- Closes a small magnetic mixing chamber for salt buffers, and lets a motor's magnet turn a stir bar through it.
- Datum: the chamber's flat top face, on its axis.
- Chamber: 44 across, with a well 12 across and 8.5 deep. The liquid space must be 3.5 high. An O-ring of 1.5 cord lies round the well's mouth in a recess 1.2 deep.
- Chamber threads: three M3 on a 35 circle, 120° apart.
- Motor: flange 44 across with the same three holes. A magnet 8 across hangs down from it and ends 17 below the flange's face. It turns at 600 rpm and must not touch.
- Stir bar: 3 across, lying on the well's floor; the closer the magnet, the surer the coupling.
- Pressure difference: up to 1 bar either way.
- Yearly need: 150.

The lid has to seal, fill part of the well and stay thin between two magnets. It is turned from PPSU, which is non-magnetic and isn't corroded by salt buffer; the three screw holes are drilled in a jig.

A plug 11.9 across reaches 5 mm into the well and leaves the liquid its 3.5 mm. The flat shoulder above it presses the O-ring from 1.5 to 1.2, a fifth of its cord.

From above, a bore of 9 takes the magnet with 0.5 mm of air round it. Its floor is 1.5 thick: under 1 bar that disc sees about 1 MPa, so it could be thinner, but 1.5 is safe to turn. The flange is 14 thick, which stops the magnet 0.5 mm above the floor. Three 3.4 holes let the motor's screws pass through into the chamber and clamp the whole stack.

CAD program (FreeCAD, mm):

```python
"""Mixer lid. z = 0 is the chamber's underside; the chamber's top face, the brief's datum, lies at z = 20."""

import math

import FreeCAD as App
import Part
from FreeCAD import Vector


def ring(count, radius, z, first=0):
    angles = [math.radians(first + 360 * k / count) for k in range(count)]
    return [Vector(radius * math.cos(a), radius * math.sin(a), z) for a in angles]


M3_FREE = 3.4
MIXER_D = 44
MIXER_H = 20
MIXER_LID_H = 14
WELL = (12, 3.5)
WELL_ROOF = 15  # the lid's plug reaches down to here
MIXER_SCREWS = ring(3, 17.5, MIXER_H + MIXER_LID_H + 2, 105)


def drill(shape, places, d, depth, start=0):
    """Holes that begin start below each place."""
    for place in places:
        base = place - Vector(0, 0, start + depth)
        shape = shape.cut(Part.makeCylinder(d / 2, depth, base))
    return shape


r, top, plug = MIXER_D / 2, MIXER_H + MIXER_LID_H, WELL[0] / 2 - 0.05

part = Part.makeCylinder(r, MIXER_LID_H, Vector(0, 0, MIXER_H))
part = part.multiFuse([
    Part.makeCone(plug - 0.3, plug, 0.3, Vector(0, 0, WELL_ROOF)),
    Part.makeCylinder(plug, MIXER_H - WELL_ROOF - 0.3, Vector(0, 0, WELL_ROOF + 0.3)),
]).removeSplitter()
part = part.cut(Part.makeCylinder(4.5, top - WELL_ROOF - 1.5, Vector(0, 0, WELL_ROOF + 1.5)))
part = drill(part, MIXER_SCREWS, M3_FREE, MIXER_LID_H, 2)

result = part.removeSplitter()
Part.show(result)
```
